Behind our motor's lid there is a hexagon by which a fitter turns the shaft after a power failure. Please design the plug for that opening.

Measure from the end face of the lid's neck. The neck is 29 mm across and threaded M24 x 1.5. Its first 2.95 mm are bored plain to 24.2 mm, for an O-ring of 21 x 2. The shaft's end turns 10.5 mm below the face and mustn't be touched. The plug is opened with an ordinary hexagon key, perhaps after years of dirt and hose water, and closed again to IP65.

There is no load beyond the tightening torque. 12,000 a year.

A small round part with a fine thread comes straight off a bar lathe, here in 6061-T6, with no mould to pay for.

The thread end reaches 9.5 mm down, so it stays 1 mm clear of the turning shaft. Directly under the head a groove 2.65 mm wide and 21.1 mm across its root takes the O-ring, which is squeezed from 2 to 1.55 mm in the plain bore and seals radially. The head then stops on the neck's face, and the squeeze doesn't depend on torque.

The key socket is 8 mm across flats and 6 mm deep, and is broached. A drilled hole goes 2 mm deeper to take the chips. About 5 mm of metal remains below the drill point, so the socket can't leak.

The head is 34 mm across, 2.5 mm over the neck all round, and 6 mm high with a bevelled crown.

The part in FreeCAD (millimetres):

```python
"""Cap. Screw cap over the release hexagon; z = 0 is the face under its head."""

from math import cos, pi, radians, sin, tan

import FreeCAD as App
import Part
from FreeCAD import Vector

GROOVE_W = 2.65
GROOVE_DEPTH = 1.55
CAP_D = 34
CAP_H = 6
CAP_THREAD = 24
CAP_REACH = 9.5
CAP_SOCKET_AF = 8
CAP_SOCKET_DEPTH = 6


def section(*corners):
    """Half of a round piece's section, by corners (radius, z)."""
    points = [Vector(r, 0, z) for r, z in corners]
    return Part.Face(Part.makePolygon(points + points[:1]))


def revolved(face):
    """A full turn of a section about the z axis."""
    return face.revolve(Vector(0, 0, 0), Vector(0, 0, 1), 360)


CAP_NECK_R = CAP_THREAD / 2 + 0.1 - GROOVE_DEPTH
CAP_THREAD_END = [(CAP_THREAD / 2 - 1, -CAP_REACH), (CAP_THREAD / 2, 1 - CAP_REACH), (CAP_THREAD / 2, 0), (CAP_D / 2 - 0.5, 0), (CAP_D / 2, 0.5), (CAP_D / 2, CAP_H - 2)]
CAP_CROWN = [(CAP_D / 2 - 6, CAP_H), (CAP_D / 2 - 1, CAP_H - 1), (CAP_D / 2, CAP_H - 2)]


def drilled(d, depth):
    """Cutter for a drilled hole with its point, from z = 0 down."""
    return revolved(section((0, 0), (0, -depth - d / 2 * tan(radians(31))), (d / 2, -depth), (d / 2, 0)))


cap = revolved(section((0, -CAP_REACH), *CAP_THREAD_END, *CAP_CROWN[1::-1], (0, CAP_H)))
groove = revolved(section((CAP_NECK_R, -GROOVE_W), (CAP_D, -GROOVE_W), (CAP_D, 0), (CAP_NECK_R, 0)))
cap = cap.cut(groove).removeSplitter()

socket_r = CAP_SOCKET_AF / 2 / cos(pi / 6)
hexagon = [Vector(socket_r * cos(i * pi / 3), socket_r * sin(i * pi / 3), CAP_H) for i in range(6)]
socket = Part.Face(Part.makePolygon(hexagon + hexagon[:1])).extrude(Vector(0, 0, -CAP_SOCKET_DEPTH))
cap = cap.cut(socket).removeSplitter()

# chip room under the socket
chip_room = drilled(CAP_SOCKET_AF, CAP_SOCKET_DEPTH + 2).translated(Vector(0, 0, CAP_H))
cap = cap.cut(chip_room).removeSplitter()

result = cap
Part.show(result)
```
